Where a child can block a toy's mechanism, the last gear must let go of its shaft at 0.13 N m and catch again; two a toy, 120,000 a year. It turns freely on a 3.5 mm steel shaft and is driven by a 10-tooth pinion, module 0.5, 20°, shift +0.35, teeth 5.4 mm long, axis 10.75 mm away. A hub fixed on the shaft lies inside it, 2.9 mm thick and starting 2 mm above the gear's underside, with three spring arms of 5.7 mm outer radius whose teeth reach 6.2 mm, with 75° flanks and 1 mm wide tips; the motor always drives anticlockwise seen from the hub's side, but the shaft may also be forced ahead.

The hub needs a cup to click round in, so this gear is a toothed ring with a floor. The floor is 1.9 mm thick and clears the hub by 0.1 mm. The cup's radius is 5.9 mm, and six notches go out to 6.24 mm. Three arms thus find a seat every 60°, and 1.2 mm of rim remains between a notch and the tooth roots.

Each notch has two different sides. The motor pulls the arm's tooth by a 75° flank, which holds until 0.13 N m lifts the arm out. The other side is a 35° ramp, so a shaft forced ahead of the motor clicks over too and breaks nothing.

Outside are 33 teeth, shifted by −0.35 and 4.9 mm wide. Slipping limits their load to 0.13/0.00825 = 16 N. The bore is 3.65 mm, free on the shaft. Greased acetal slides well on both shaft and hub, and moulding forms teeth, cup and notches along one pull.

The part in build123d (millimetres):

```python
"""Slip gear. It runs free on the shaft."""

import math
from build123d import *

CORE_DRAFT = 0.6  # default, degrees; bore, cup and notches here are drawn without draft
SEAM = 0.1  # between pieces that lie on each other
FAR = 90  # runs right through the gear
OUTPUT_RUN = 3.65
LEAD_IN = 0.3  # chamfer at a bore's mouth
MODULE = 0.5
WHEEL_TEETH = 33
SHIFT = 0.35
BACKLASH = 0.16
CASE_H = 15.2
FIRST_LEVEL = 2.6
LEVEL_STEP = 2.5
END_PLAY = 0.2
GEAR_LEVELS = [FIRST_LEVEL + LEVEL_STEP * k for k in range(4)]
OUTPUT_FACE = CASE_H - END_PLAY - GEAR_LEVELS[-1]  # wide enough for a stalled motor
SLIP_R = 5.9
SLIP_WEB = 1.9
SLIP_LIFT = 0.3
SLIP_FLANK = 75
SLIP_RAMP = 35
SLIP_NOTCHES = 6
Z = Vector(0, 0, 1)
FRONT = Plane.XZ
CUT = Mode.SUBTRACT


def tan(degrees):
    return math.tan(math.radians(degrees))


def polar(r, degrees):
    return r * math.cos(math.radians(degrees)), r * math.sin(math.radians(degrees))


def outline(corners, inset=0.0):
    """A face with rounded corners, set in all round by inset."""
    points = [Vector(*c[:2]) for c in corners]
    hand = math.copysign(1, sum(a.cross(b).Z for a, b in zip(points, points[1:] + points[:1])))
    turns = []
    for k, (corner, here) in enumerate(zip(corners, points)):
        come, go = (here - points[k - 1]).normalized(), (points[(k + 1) % len(points)] - here).normalized()
        here += Z.cross(come + go) * (hand * inset / (1 + come.dot(go)))
        bend = math.atan2(come.cross(go).Z, come.dot(go))
        r = max(corner[2] - inset * hand * math.copysign(1, bend), 0.3) if corner[2:] and corner[2] else 0
        reach, sag = r * math.tan(abs(bend) / 2), r / math.cos(bend / 2) - r
        turns.append((here - come * reach, here + (go - come).normalized() * sag, here + go * reach) if r else (here,))
    edges = []
    for turn, following in zip(turns, turns[1:] + turns[:1]):
        edges += [Edge.make_three_point_arc(*turn)] if turn[1:] else []
        edges.append(Edge.make_line(turn[-1], following[0]))
    return Face(Wire(edges))


def stack(levels, plane=Plane.XY):
    """A ruled loft through (level, corners, inset)."""
    with BuildPart() as p:
        loft([plane.offset(level) * outline(corners, inset) for level, corners, inset in levels], ruled=True)
    return p.solid()


def slab(corners, start, end, plane=Plane.XY, draft=CORE_DRAFT, inset=0.0):
    """An outline extruded from one level to another; it narrows by the draft."""
    if draft:
        return stack([(start, corners, inset), (end, corners, inset + abs(end - start) * tan(draft))], plane)
    with BuildPart() as p:
        extrude(plane.offset(start) * outline(corners, inset), end - start, dir=plane.z_dir)
    return p.solid()


def rod(at, way, d, length, draft=CORE_DRAFT):
    """A round post or bore of diameter d at its start; it narrows by the draft."""
    plane = Plane(origin=at, z_dir=way)
    return Solid.make_cone(d / 2, d / 2 - length * tan(draft), length, plane) if draft else Solid.make_cylinder(d / 2, length, plane)


def turned(profile, at=(0, 0, 0), way=Z):
    """A body of revolution from corners (radius, height)."""
    with BuildPart() as p:
        revolve(FRONT * outline(profile), Axis.Z)
    return Plane(origin=at, z_dir=way) * p.solid()


def lead_in(at, way, d):
    """The chamfer at the mouth of a bore that runs along way."""
    return turned([(0, 0), (d / 2 + LEAD_IN, 0), (d / 2 - LEAD_IN, 2 * LEAD_IN), (0, 2 * LEAD_IN)], at, way)


def teeth(count, module, shift, addendum=1.0):
    """An involute gear's face, 20 degrees, with a tooth on +X."""
    pitch = module * count / 2
    base, root, tip = pitch * math.cos(math.radians(20)), pitch + module * (shift - 1.25), pitch + module * (shift + addendum)
    involute = lambda r: math.tan(a := math.acos(min(base / r, 1))) - a
    half = lambda r: math.degrees((math.pi / 2 + 2 * shift * tan(20) - BACKLASH / 2) / count + involute(pitch) - involute(r))
    foot, step, edges = max(base, root), 360 / count, []
    flank = [foot, (foot + tip) / 2, tip]
    for k in range(count):
        at = lambda r, side: polar(r, k * step + side * half(r))
        edges += [Edge.make_three_point_arc(*(at(r, -1) for r in flank)), Edge.make_line(at(tip, -1), at(tip, 1)),
                  Edge.make_three_point_arc(*(at(r, 1) for r in flank[::-1]))]
        edges += [Edge.make_line(at(root, side), at(foot, side)) for side in (-1, 1) if foot > root]
        edges.append(Edge.make_line(at(root, 1), polar(root, (k + 1) * step - half(root))))
    return Face(Wire(edges))


def slip_teeth(count, grow=0.0, ahead=SLIP_FLANK):
    """The teeth on the slip hub's arms, or their notches in the gear."""
    root, tip, land = SLIP_R - 0.4, SLIP_R + SLIP_LIFT + grow, 0.5 + grow
    foot = lambda flank: land + (tip - root) / tan(flank)
    tooth = slab([(root, -foot(SLIP_FLANK)), (tip, -land), (tip, land), (root, foot(ahead))], SLIP_WEB + SEAM * (not grow), OUTPUT_FACE, draft=0)
    return [Rot(0, 0, 360 * k / count) * tooth for k in range(count)]


with BuildPart() as p:
    extrude(teeth(WHEEL_TEETH, MODULE, -SHIFT), OUTPUT_FACE, dir=Z)
    add([rod((0, 0, SLIP_WEB), Z, 2 * SLIP_R, OUTPUT_FACE, 0), *slip_teeth(SLIP_NOTCHES, 0.04, SLIP_RAMP), rod((0, 0, 0), Z, OUTPUT_RUN, FAR, 0),
         lead_in((0, 0, SLIP_WEB), -Z, OUTPUT_RUN)], mode=CUT)

result = p.part
```
